- Shows two pressure gauges to an operator standing behind a robot, and screens a moving cable loop from the right.
- Stands welded on a 3 mm top plate. Datum: the plate's top, right edge and rear edge.
- Gauges: bezel 48, body 41, 40 deep, clipped from behind; their lines rise through the plate.
- Cable loop: 38 to 100 in from the right, 319 to 459 forward, 309 high at rest. It rises 600 with the moving cover.
- A moving cover, with its sensor and lead, spans 30 to 265 in, from 275 forward. It rises 600, straight up. The lower edge of its right wall lies 162 up at rest.
- A light bar sits on the right face, 279 forward and 48 up; lead hole 8.
- Knocks and splashes; no steady load.
- Yearly: 200.

The moving cover decides the shape. It rises straight up, so the hood can have no roof, and it reaches far to the left, so the left side must stop short. What remains is a rear face with two unequal sides, from one laser-cut sheet of 2 mm DC01 with two bends.

The rear face is 142 wide over the sides and leans forward 60 mm over its 359 of height, about 9.5°, which turns the gauges up toward a standing reader. They sit one above the other in 41.5 mm holes, 82 apart, so the bezels don't touch. Holes of 41 would be no wider than the gauges' bodies, and paint would narrow them further; the bezels still cover 41.5.

The right side stands flush with the plate's edge and runs to 444 forward. It clears the moving cover by 28 mm and, while the cover is down, screens all but the front 15 mm of the loop. Fully raised, the loop stands 550 above the hood, and the cover's own right wall hides only part of it. That misses the brief. A fixed side can't follow the loop, so the cover's designer is asked for a soft screen that rises with the cover: forward to 444, like the side, and down to the hood's top, 403 below the wall's raised edge. Until the cover has it, the miss stands.

Those 28 mm are for fingers: the cover's lower edge comes down past the side's top edge, and fingers hooked over it need 25 mm (ISO 13854). A side 15 in from the plate's edge would leave 13, a shear trap. Two of the plate's three M4 screws along that edge, 7.5 in, stand inside the hood, 1.7 clear of the side, and are driven from above. A weld inside would foul their heads, so this side is welded to the plate from outside. The left side is only a stiffening lip; it ends 178 forward, well behind the cover. Free edges are deburred, as hands reach them.

The model, in CadQuery, shows the hood alone, without the cover's soft screen:

```python
"""Hood. x points right, y forward and z up; the plate's top lies at z = 1391, its right edge at x = 365 and its rear edge at y = -372."""

import math
import cadquery as cq

RIGHT_TOP = 1391
TOP = 1750
SKIN = 2
HOOD_X, HOOD_FRONT, HOOD_REAR = (223, 365), 72, (-272, -212)  # flush with the plate's right edge, which leaves fingers 28 beside the moving cover
GAUGE_D, GAUGE_RISE = 48, (72, 154)

HOOD_LEAN = math.atan2(HOOD_REAR[1] - HOOD_REAR[0], TOP - RIGHT_TOP)
HOOD_FACE = cq.Plane(
    origin=(sum(HOOD_X) / 2, HOOD_REAR[0], RIGHT_TOP),
    xDir=(1, 0, 0),
    normal=(0, -math.cos(HOOD_LEAN), math.sin(HOOD_LEAN)),
)
GAUGES = [(0, rise) for rise in GAUGE_RISE]
HOOD_LIGHT = (HOOD_X[1], -93, 1439)

half, low, high = (HOOD_X[1] - HOOD_X[0]) / 2, 1, (TOP - RIGHT_TOP) / math.cos(HOOD_LEAN)
leg = 2 * SKIN + 1
foot = HOOD_FACE.toWorldCoords((0, low, -2 * SKIN))
head = HOOD_FACE.toWorldCoords((0, high, -2 * SKIN))

# The leaning rear sheet with its two bent flanges; the section's y points into the hood
section = cq.Plane(origin=HOOD_FACE.toWorldCoords((0, low, 0)), xDir=(1, 0, 0), normal=HOOD_FACE.yDir)
hood = (
    cq.Workplane(section)
    .moveTo(-half, leg)
    .lineTo(-half, 2 * SKIN)
    .tangentArcPoint((2 * SKIN - half, 0), relative=False)
    .lineTo(half - 2 * SKIN, 0)
    .tangentArcPoint((half, 2 * SKIN), relative=False)
    .lineTo(half, leg)
    .lineTo(half - SKIN, leg)
    .lineTo(half - SKIN, 2 * SKIN)
    .tangentArcPoint((half - 2 * SKIN, SKIN), relative=False)
    .lineTo(2 * SKIN - half, SKIN)
    .tangentArcPoint((SKIN - half, 2 * SKIN), relative=False)
    .lineTo(SKIN - half, leg)
    .close()
    .extrude(high - low)
)

# Side sheets
for x, front in ((HOOD_X[1] - SKIN, HOOD_FRONT), (HOOD_X[0], HOOD_REAR[1] + 18)):
    side = (
        cq.Workplane("YZ", origin=(x, 0, 0))
        .moveTo(foot.y, foot.z)
        .lineTo(foot.y + 2, RIGHT_TOP)
        .lineTo(front, RIGHT_TOP)
        .lineTo(front, head.z - 3)
        .tangentArcPoint((front - 3, head.z), relative=False)
        .lineTo(head.y, head.z)
        .close()
        .extrude(SKIN)
    )
    hood = hood.union(side)

gauge_holes = (
    cq.Workplane(HOOD_FACE)
    .pushPoints(GAUGES)
    .circle((GAUGE_D - 6.5) / 2)  # 0.5 wider than the gauges' bodies, for the paint
    .extrude(-SKIN)
)
light_hole = cq.Workplane("YZ", origin=HOOD_LIGHT).circle(8 / 2).extrude(-SKIN)

result = hood.cut(gauge_holes).cut(light_hole)
```
